- The outlet of a fire nozzle: 80 L/s at 1.2 MPa, 1.6 MPa at most, leaving as a 120° fog cone. A sliding sleeve outside turns the fog into a jet.
- Datum: the collar face of the supply coupling, z downstream.
- Coupling: male M136 × 2 at z 4 to 18, then a 129.9 mm spigot to z 30 with an O-ring of 3 mm cord at z 24. Lock screws press on the body's end.
- Vane assembly: 129.4 mm across, z 30 to 90. It pushes downstream with 9.6 kN.
- Baffle: a cone at 60° to the axis, 24 mm across at z 152.3 and 98 mm at z 173.7.
- Sleeve: 148 mm bore, z 68 to 224 when forward; it slides back 40 mm, with 3 mm of overrun each way.
- Outdoors, fresh water. 300 a year.

The flow depends on the gap to the baffle. The throat is 84 mm, with a 10 mm lip radius leading to a 60° flare. At the end of the lip the gap is 6.6 mm and its area 1,880 mm². With a discharge coefficient of 0.87 and 49 m/s it passes 80 L/s.

Every surface is round, so the body is turned from 6061-T6 hollow bar. Hard anodising, with the thread masked, resists wear and weather.

A 130 mm bore seals on the coupling and takes the vanes, and a shoulder at z 90 carries their 9.6 kN. The O-ring keeps water out of the thread, so the thinnest pressure wall is under the rear guide band's groove, 7.4 mm: 1.6 × 130 / (2 × 7.4) = 14 MPa.

That O-ring enters the 130 mm bore through a cone at z 20. The ring is 125.1 + 2 × 3 = 131.1 mm across, and a mouth with only a 0.5 mm break would open to 131.0 mm and cut it on assembly. The cone, at 20° to the axis and 2 mm long, opens to 131.5 mm and ends at z 22, short of the ring's seat.

The outside is 147.4 mm, clear of the sleeve. Two grooves hold guide bands at z 75 and 162, which stay inside the sleeve at both ends of its travel. An O-ring groove lies between them.

CAD program (CadQuery, mm):

```python
"""Nozzle body. z runs downstream; the coupling's collar face, the brief's datum, lies at z 238 here."""

import math
import cadquery as cq

BREAK = 0.5  # on square outer corners
LEAD_IN = 20  # angle of the cone in a bore's mouth that an O-ring enters


def lead_in(d, length):
    """The diameter at the mouth of a bore's lead-in."""
    return round(d + 2 * length * math.tan(math.radians(LEAD_IN)), 2)


BODY_D = 148
BODY_FROM = 238
NOZZLE_THREAD = (136, 2)
VANE_TO = 328
VANE_BORE = 130
VANE_BORE_LEAD = 2  # length of the cone in its mouth, which opens wider than the coupling's O-ring, 131.1 across
THROAT_D = 84
THROAT_Z = 400
THROAT_R = 10
FOG_ANGLE = 60
FLARE = 1 / math.tan(math.radians(FOG_ANGLE)) / 2  # rise of the cone for a millimetre of diameter
BODY_TO = round(THROAT_Z + (BODY_D - 6 - THROAT_D) * FLARE, 1)
SLEEVE_RING = 385
SLEEVE_SEAL = 142.7
BANDS = (313, 400)
BAND_W = 10
BAND_SEAT = 144.85


def circle_at(d, z):
    """A filter for the circular edge of diameter d at height z."""
    return lambda e: e.geomType() == "CIRCLE" and abs(e.radius() - d / 2) < 0.01 and abs(e.Center().z - z) < 0.01


def groove(d, start, end):
    """A ring to take away from the outside, down to diameter d."""
    return cq.Workplane("XY", origin=(0, 0, start)).circle(BODY_D).circle(d / 2).extrude(end - start)


# The half section as (diameter, z) corners, up the outside and down the bore
outline = [
    (BODY_D - 0.6, BODY_FROM),
    (BODY_D - 0.6, BODY_TO),
    (BODY_D - 6, BODY_TO),
    (THROAT_D, THROAT_Z),
    (THROAT_D, 392),
    (116, 345),
    (116, VANE_TO),
    (VANE_BORE, VANE_TO),
    (VANE_BORE, 258 + VANE_BORE_LEAD),
    (lead_in(VANE_BORE, VANE_BORE_LEAD), 258),
    (NOZZLE_THREAD[0], 258),
    (NOZZLE_THREAD[0], BODY_FROM),
]

body = (
    cq.Workplane("XZ")
    .polyline([(d / 2, z) for d, z in outline])
    .close()
    .revolve(360, (0, 0, 0), (0, 1, 0))
)

# Throat and square corners
body = body.edges().filter(circle_at(THROAT_D, THROAT_Z)).fillet(THROAT_R)
body = body.faces("<Z").edges("%CIRCLE").chamfer(BREAK)
body = body.edges().filter(circle_at(BODY_D - 0.6, BODY_TO)).chamfer(BREAK)
body = body.edges().filter(circle_at(116, VANE_TO)).chamfer(BREAK)

# Sleeve seal and band seats
body = body.cut(groove(SLEEVE_SEAL, SLEEVE_RING - 2, SLEEVE_RING + 2))
for z in BANDS:
    body = body.cut(groove(BAND_SEAT, z - 0.1, z + BAND_W + 0.1))

# Thread relief
body = body.cut(cq.Workplane("XY", origin=(0, 0, 254)).circle(136.5 / 2).extrude(258 - 254))

result = body
```
